- Holds and earths one 2.5-inch drive inside a plastic tray frame.
- Datum: the front screw holes; y rearward, height from the drive's base.
- Drive: 69.85 ±0.25 wide, front end at y −9.85, 0.2 kg. M3 side holes at height 3.0, y 0 and 76.6. M3 × 3 screws at 0.4 N m may enter it by 2 at most. Only 0.7 is free below its base.
- Frame rails: 71.0 apart, ending at y 89.5; one spans heights 0.3 to 11.5, the other 0 to 12.4. The narrower has a notch in its tip, 1.8 wide and 4 long, at height 3.6. The screws pass through slots 3.8 high and 4.4 long; screw heads sit 1.1 outside the rails' inner faces. The clamping must not rest on plastic alone.
- Pegs, 2.3 × 3.7, point inward from the rails at y 69.4, height 5.2.
- Frame's rear face at y −14.2, under a 0.1 shield to be clamped at seven 1.6 studs, 2.4 off the face's long centre line, which lies at height 7.3: pairs at −29.6, −13 and 24 along it, counted from its middle toward the narrower rail, and one at 5.6, on the side of the drive's base; formed heads 2.8 × 0.6.
- The shield's spring fingers end 7.2 either side of the middle, near y −11, on smooth metal.
- Cooling air passes front to rear.
- Yearly need: 200,000.

One U of 0.4 mm 304 stainless does the holding and the earthing, and a progressive die makes it in one pass. The legs stand 70.2 apart, which leaves the widest drive 0.1. They are 71.0 over the outside, the gap between the rails.

Each screw hole has a drawn collar, 3.2 inside, 3.6 outside and 1 high. The head nips the plastic by 0.1 and then clamps steel, and the screw enters the drive by 3 − 1 − 0.4 = 1.6. The collar's wall is only 0.2, so the torque needs a test.

Two bent tabs carry the drive and take 0.4 of the 0.7 below it. The cross plate has three air windows 9.6 wide. Cups 0.8 deep press the shield against the frame, and the stud heads sink into them, clear of the drive. Folded rims on the plate's long edges give the fingers their sliding surface. Holes of 2.7 × 4.3 near the tips snap over the pegs.

The part in FreeCAD (millimetres):

```python
"""Liner. x is the height above the drive's base less 7.3, y runs rearward from the front screw holes, z from the middle toward the narrower rail."""

import math

import FreeCAD as App
import Part
from FreeCAD import Vector

SEAT_W, SEAT_X = 70.2, -7.3
SCREW_D, SCREW_X, SCREW_YS = 3.2, SEAT_X + 3, (0, 76.6)
LINER_T = 0.4
LINER_R = 2
LINER_HALF = 6.7
PLATE_HALF = 6.2
COLLAR_D = SCREW_D + LINER_T
COLLAR_H = 1
RIM_HALF, RIM_GAP, RIM_RUN = 32.4, 4, (0.2, 2.4)
TAB_ROOT, TAB_TIP, TAB_L = 7.6, 3.4, 5.5
TAB_RUN = (-LINER_HALF - SEAT_X - LINER_T, 1.5)
PEG_X = -2.1
PEG_Y = 69.4
PEG_HOLE = (2.7, 4.3)
CUP_W, CUP_H = 3.4, 0.8
PLATE_WINDOWS, PLATE_WINDOW_W = ((-26.3, -16.2), (-9.8, 2.4), (8.8, 20.8)), 9.6
SQUARE, SQUARE_Z = 2.4, 29.5
RAIL_XS = {1: (-7, 4.2), -1: (-7.3, 5.1)}
RAIL_END = 89.5
RAIL_IN = SEAT_W / 2 + LINER_T
TAPER_L, TAPER, TIP_R, FLARE, FLARE_YS = 6, 0.7, 1, 0.9, (-3.3, -6.5, -9.4)
NOTCH_X = -3.7
NOTCH_W = 1.8
NOTCH_L = 4
RAMP_Y = -4
ROOT_Y = -10.4
BACK_Y = -14.2
RIBS = ((-13, 2.4, 1.1), (5.6, 1.8, 3.4))  # the frame's cross ribs: place along z, thickness and depth
STUD_HOLE = 1.9
STUD_X = 2.4
STUD_ROWS = {-29.6: (-STUD_X, STUD_X), RIBS[0][0]: (-STUD_X, STUD_X), RIBS[1][0]: (-STUD_X,), 24: (-STUD_X, STUD_X)}
STUDS = [(x, z) for z, xs in STUD_ROWS.items() for x in xs]
SHIELD_T = 0.1
FINGERS = 9
FINGER_PITCH = 7.7
FINGER_ZS = [(i - (FINGERS - 1) / 2) * FINGER_PITCH for i in range(FINGERS)]
RIM_GAP_ZS = [FINGER_ZS[i] + FINGER_PITCH / 2 for i in (2, 4, 7)]
CUP_Y = BACK_Y + SHIELD_T
PLATE_Y = CUP_Y + CUP_H

X, Y, Z = Vector(1, 0, 0), Vector(0, 1, 0), Vector(0, 0, 1)


def block(dx, dy, dz, x, y, z):
    """Block centred on (x, y, z)."""
    return Part.makeBox(dx, dy, dz, Vector(x - dx / 2, y - dy / 2, z - dz / 2))


def polygon(points):
    """Flat face with the given corners."""
    return Part.Face(Part.makePolygon(points + points[:1]))


def round_edges(shape, radius, along, toward=Vector(0, 0, 0)):
    """Fillet the edges that run along one direction and lie farthest toward another."""
    edges = [e for e in shape.Edges if e.tangentAt(e.FirstParameter).cross(along).Length < 1e-6]
    far = max(e.CenterOfMass.dot(toward) for e in edges)
    return shape.makeFillet(radius, [e for e in edges if e.CenterOfMass.dot(toward) > far - 1e-4])


def strip(start, sx, sy, run, t, half):
    """Strip with one square bend, from its outer corner at start, reaching half to each side of z = 0."""
    flat, rise = run
    k = math.sqrt(0.5)

    def at(x, y):
        return Vector(start[0] + sx * x, start[1] + sy * y, -half)

    curves = [
        Part.LineSegment(at(0, 0), at(flat, 0)),
        Part.Arc(at(flat, 0), at(flat + 2 * t * k, 2 * t * (1 - k)), at(flat + 2 * t, 2 * t)),
        Part.LineSegment(at(flat + 2 * t, 2 * t), at(flat + 2 * t, 2 * t + rise)),
        Part.LineSegment(at(flat + 2 * t, 2 * t + rise), at(flat + t, 2 * t + rise)),
        Part.LineSegment(at(flat + t, 2 * t + rise), at(flat + t, 2 * t)),
        Part.Arc(at(flat + t, 2 * t), at(flat + t * k, t * (2 - k)), at(flat, t)),
        Part.LineSegment(at(flat, t), at(0, t)),
        Part.LineSegment(at(0, t), at(0, 0)),
    ]
    return Part.Face(Part.Wire([c.toShape() for c in curves])).extrude(Z * (2 * half))


def channel(grow):
    """Block with two rounded edges, as wide as the cross plate."""
    y = PLATE_Y + LINER_T - grow
    body = block(2 * PLATE_HALF, ROOT_Y - y, SEAT_W + 2 * grow, 0, (y + ROOT_Y) / 2, 0)
    return round_edges(body, LINER_R + grow, X, Vector(0, -1, 0))


def rail_plan(left, right, root):
    """Corners of a liner leg: flared root, tapered tip."""
    return [
        (-root, ROOT_Y), (left, FLARE_YS[2]), (left, RAIL_END - TAPER_L), (left + TAPER, RAIL_END), (right - TAPER, RAIL_END),
        (right, RAIL_END - TAPER_L), (right, FLARE_YS[0]), (root - FLARE, FLARE_YS[1]), (root, ROOT_Y),
    ]


def make_leg(side):
    base = side * SEAT_W / 2
    middle = side * (SEAT_W + LINER_T) / 2
    out = Vector(0, 0, side)
    plan = rail_plan(-LINER_HALF, RAIL_XS[side][1] - 0.1, PLATE_HALF)
    leg = polygon([Vector(x, y, base) for x, y in plan]).extrude(out * LINER_T)
    leg = round_edges(leg, TIP_R, Z, Y)
    if side == 1:
        leg = leg.cut(block(NOTCH_W, NOTCH_L, LINER_T, NOTCH_X, RAIL_END - NOTCH_L / 2, middle))
    leg = leg.cut(block(PEG_HOLE[0], PEG_HOLE[1], LINER_T, PEG_X, PEG_Y, middle))
    for y in SCREW_YS:
        collar = Part.makeCylinder(COLLAR_D / 2, COLLAR_H, Vector(SCREW_X, y, side * RAIL_IN), out)
        hole = Part.makeCylinder(SCREW_D / 2, LINER_T + COLLAR_H, Vector(SCREW_X, y, base), out)
        leg = leg.fuse(collar).cut(hole)
    return leg


def make_cup(xs, z):
    """Solid cup over the studs of one row."""
    tip = CUP_W / 2
    foot = tip + CUP_H
    if len(xs) == 1:
        return Part.makeCone(foot, tip, CUP_H, Vector(xs[0], PLATE_Y, z), Vector(0, -1, 0))
    first, last = xs[0], xs[-1]
    middle = polygon([
        Vector(first, PLATE_Y, z - foot), Vector(first, PLATE_Y, z + foot),
        Vector(first, CUP_Y, z + tip), Vector(first, CUP_Y, z - tip),
    ]).extrude(X * (last - first))
    end = polygon([
        Vector(last, PLATE_Y, z), Vector(last, PLATE_Y, z + foot),
        Vector(last, CUP_Y, z + tip), Vector(last, CUP_Y, z),
    ]).revolve(Vector(last, 0, z), Y, 180)
    other_end = end.mirror(Vector((first + last) / 2, 0, 0), X)
    return middle.fuse(end).fuse(other_end).removeSplitter()


# the drive lies on it
tab = strip((-LINER_HALF, RAIL_IN), -1, -1, TAB_RUN, LINER_T, TAB_ROOT / 2).rotated(Vector(0, 0, 0), X, 90)
knee = RAIL_IN - 2 * LINER_T - TAB_RUN[1]
blade = polygon([
    Vector(SEAT_X, TAB_ROOT / 2, knee), Vector(SEAT_X, TAB_TIP / 2, knee - TAB_L),
    Vector(SEAT_X, -TAB_TIP / 2, knee - TAB_L), Vector(SEAT_X, -TAB_ROOT / 2, knee),
]).extrude(X * -LINER_T)
tab = tab.fuse(round_edges(blade, 0.5, X, Vector(0, 0, -1)))

# cross plate and its two bends
liner = channel(LINER_T).cut(channel(0))

# rims on which the fingers' ends slide
rim = strip((PLATE_HALF, PLATE_Y), 1, 1, RIM_RUN, LINER_T, RIM_HALF)
liner = liner.fuse(rim).fuse(rim.mirror(Vector(0, 0, 0), X))
for s in (-1, 1):
    for z in RIM_GAP_ZS:
        liner = liner.cut(block(2, RAMP_Y - PLATE_Y, RIM_GAP, s * (PLATE_HALF + 1), (PLATE_Y + RAMP_Y) / 2, z))

for s in (-1, 1):
    liner = liner.fuse(make_leg(s))
liner = liner.fuse(tab).fuse(tab.mirror(Vector(0, 0, 0), Z))

for low, high in PLATE_WINDOWS:
    window = block(PLATE_WINDOW_W, LINER_T, high - low, 0, PLATE_Y + LINER_T / 2, (low + high) / 2)
    liner = liner.cut(round_edges(window, 1, Y))
for x in (-STUD_X, STUD_X):
    square = block(SQUARE, LINER_T, SQUARE, x, PLATE_Y + LINER_T / 2, SQUARE_Z)
    liner = liner.cut(round_edges(square, 0.3, Y))

# cups that clamp the shield, with walls at 45 degrees
for z, xs in STUD_ROWS.items():
    cup = make_cup(xs, z)
    liner = liner.fuse(cup).cut(cup.translated(Vector(0, LINER_T, 0)))
for x, z in STUDS:
    liner = liner.cut(Part.makeCylinder(STUD_HOLE / 2, LINER_T, Vector(x, CUP_Y, z), Y))

result = liner.removeSplitter()
Part.show(result)
```
